The controller on a rented vehicle's wheel motor needs a lid that survives knocks and lets every plug in from above. IP20, indoors, 3,000 a year.

Zero is the middle of the base's top face, x toward the gearbox, which begins at x 48. The base is 93 × 58 mm; two rails on it fill 90.6 × 56.6. Four pillars with M3 threads end at height 22.9, at x −22 and 41, y ±23.

| Part | Size | x, y | Top |
|---|---|---|---|
| Bus sockets | 15 × 6.4 | 10 and 28, −23 | 24.7 |
| Signal socket | 6.4 × 22.5 | 21, 0 | 24.7 |
| Switch | 17.4 × 9.8 | −8.8, −21.3 | 23.9 |
| Lamps | 3 dia. | 27 and 32.5, 23 | 24.9 |
| Supply socket | 11.5 × 12 | 38, 0 | 19.1 |

The supply plug's latch needs 4 mm behind its socket, and fingers must reach the plug. Keep within a height of 30.

Knocks rule out a thin plastic lid, and the many windows would be slow to mill. A die casting in A380 brings nearly all of them out of the tool. Powder coat covers its outside.

The box is 95 × 60 × 25 mm, so the sockets end just below its top and nothing stands proud. Walls are 1.3 mm at the rim and at least 1.5 mm above it, with 1° of draft outside and 2° inside. The rim stands on the base round the rails. A plain opening 57 mm wide would fit them too closely: with its draft it would clear their sides by 0.1 mm and their end corners by only 0.04 mm, less than a powder coat of 0.06 to 0.1 mm. So the opening is 0.2 mm wider on every side over its lowest 3 mm, 92.4 × 57.4 mm at its foot. That clears sides and corners by 0.3 mm, and leaves the rim 0.3 mm of the base to stand on. The inside is masked from the powder. The roof is 2.1 mm thick and rests on the four pillars, so a blow from above goes into them. Four M3 screws are countersunk there.

The roof steps down 5.5 mm to the supply socket in a well, 33 mm wide and open toward the gearbox, so that fingers can grip the whole plug. Its window runs on 4 mm behind the socket for the latch.

The other windows clear their parts by 0.6 mm all round, too little for a finger. Screw and lamp holes are drilled afterwards in a jig.

The model, in CadQuery:

```python
"""Drive cover."""

import math
import cadquery as cq

M3_CLEAR = 3.4
M3_SINK = 6.8  # for ISO 10642
CORE_DRAFT = 3
GEARBOX_SIDE = 70
AXIS_HEIGHT = GEARBOX_SIDE / 2
MOTOR_SIDE = 60
BOX_LENGTH, BOX_WIDTH, BOX_HEIGHT, BOX_FRONT_AT, BOX_R = 95, 60, 25, -0.5, 1.2
BOX_WALL, BOX_DRAFT, BOX_CORE_DRAFT = 1.5, 1, 2
RIM_RELIEF, RIM_RELIEF_HEIGHT = 0.2, 3  # round the base's rails; the inside is masked from the powder
BOX_AT = BOX_FRONT_AT - BOX_LENGTH / 2
BASE_T = 3
RAIL_HEIGHT = 5.7
WELL_FROM, WELL_W, WELL_DEPTH, WELL_R = 17.5, 33, 5.5, 1.5  # room for the fingers round the supply plug
BOARD_T = 1.6
BOARD_AT = -38.5
BOARD_HOLES = [(x, y) for x in (-31.5, 31.5) for y in (-23, 23)]
LOWER_STANDOFF = 11
UPPER_STANDOFF = 6
POWER_SOCKET, POWER_SOCKET_XY, POWER_LATCH = (11.5, 12, 14.8), (28.5, 0), 4  # Mega-Fit, and the room for its plug's latch
BUS_SOCKET = (15, 6.4, 7.8)
BUS_SOCKETS_XY = [(0.5, -23), (18.5, -23)]
IO_SOCKET = (6.4, 22.5, 7.8)
IO_SOCKET_XY = (11.5, 0)
SWITCH_SIZE = (17.4, 9.8, 6)
SWITCH_XY = (-18.3, -21.3)
LAMPS_XY = [(17.5, 23), (23, 23)]
WINDOW_PLAY = 0.6
BASE_Z = AXIS_HEIGHT + MOTOR_SIDE / 2
POWER_Z = BASE_Z + RAIL_HEIGHT
CONTROL_Z = POWER_Z + BOARD_T + LOWER_STANDOFF
BOX_Z = BASE_Z + BASE_T
CEILING = CONTROL_Z + BOARD_T + UPPER_STANDOFF - BOX_Z  # the cover rests on the upper standoffs


def lean(height, draft):
    return height * math.tan(math.radians(draft))


BOX_SCREWS = [(x + BOARD_AT - BOX_AT, y) for x, y in BOARD_HOLES]


def rounded(length, width, r):
    return cq.Sketch().rect(length, width).vertices().fillet(r)


def well(wall=0):
    """The step down to the supply socket's mouth, open to the front; with wall, its outside."""
    return (
        cq.Workplane(origin=(BOARD_AT - BOX_AT + WELL_FROM - wall + WELL_W / 2, 0, BOX_HEIGHT - WELL_DEPTH - wall))
        .placeSketch(rounded(WELL_W, WELL_W + 2 * wall, WELL_R + wall))
        .extrude(WELL_DEPTH + wall + 1, taper=-CORE_DRAFT)
        .faces("<Z")
        .edges()
        .fillet(0.8)
    )


def drive_cover_skin():
    return (
        cq.Workplane()
        .placeSketch(rounded(BOX_LENGTH, BOX_WIDTH, 2))
        .extrude(BOX_HEIGHT, taper=BOX_DRAFT)
        .faces(">Z")
        .edges()
        .fillet(BOX_R)
        .cut(well())
    )


def drive_cover_casting():
    floor = rounded(BOX_LENGTH - 2 * BOX_WALL, BOX_WIDTH - 2 * BOX_WALL, 1)
    ceiling = rounded(*[size - 2 * BOX_WALL - 2 * lean(CEILING, BOX_CORE_DRAFT) for size in (BOX_LENGTH, BOX_WIDTH)], 1)
    room = (
        cq.Workplane()
        .placeSketch(floor, ceiling.moved(cq.Location(cq.Vector(0, 0, CEILING))))
        .loft()
        .faces(">Z")
        .edges()
        .fillet(0.8)
        .cut(well(BOX_WALL))
    )
    relief = (
        cq.Workplane()
        .placeSketch(rounded(*[size - 2 * (BOX_WALL - RIM_RELIEF) for size in (BOX_LENGTH, BOX_WIDTH)], 1))
        .extrude(RIM_RELIEF_HEIGHT, taper=BOX_CORE_DRAFT)
    )
    cover = drive_cover_skin().cut(room).cut(relief)  # clears the rails

    # windows
    for size, places in ((BUS_SOCKET, BUS_SOCKETS_XY), (IO_SOCKET, [IO_SOCKET_XY]), (SWITCH_SIZE, [SWITCH_XY])):
        for x, y in places:
            cover = cover.cut(
                cq.Workplane(origin=(BOARD_AT - BOX_AT + x, y, BOX_HEIGHT))
                .placeSketch(rounded(size[0] + 2 * WINDOW_PLAY, size[1] + 2 * WINDOW_PLAY, 0.8))
                .extrude(CEILING - BOX_HEIGHT, taper=-CORE_DRAFT)
            )

    latch_reach = POWER_SOCKET[0] / 2 + POWER_LATCH
    window = (
        cq.Sketch()
        .rect(POWER_SOCKET[0] + 2 * WINDOW_PLAY, POWER_SOCKET[1] + 2 * WINDOW_PLAY)
        .push([(-latch_reach / 2, 0)])
        .rect(latch_reach, 2 * POWER_LATCH)
        .reset()
        .clean()
        .vertices()
        .fillet(0.8)
    )
    return cover.cut(
        cq.Workplane(origin=(BOARD_AT - BOX_AT + POWER_SOCKET_XY[0], POWER_SOCKET_XY[1], BOX_HEIGHT - WELL_DEPTH))
        .placeSketch(window)
        .extrude(-BOX_WALL, taper=-CORE_DRAFT)
    )


cover = (
    drive_cover_casting()
    .copyWorkplane(cq.Workplane(origin=(0, 0, BOX_HEIGHT)))
    .pushPoints(BOX_SCREWS)
    .cskHole(M3_CLEAR, M3_SINK, 90, depth=BOX_HEIGHT - CEILING)
    .pushPoints([(x + BOARD_AT - BOX_AT, y) for x, y in LAMPS_XY])
    .hole(M3_CLEAR, BOX_HEIGHT - CEILING)
)

result = cover
```
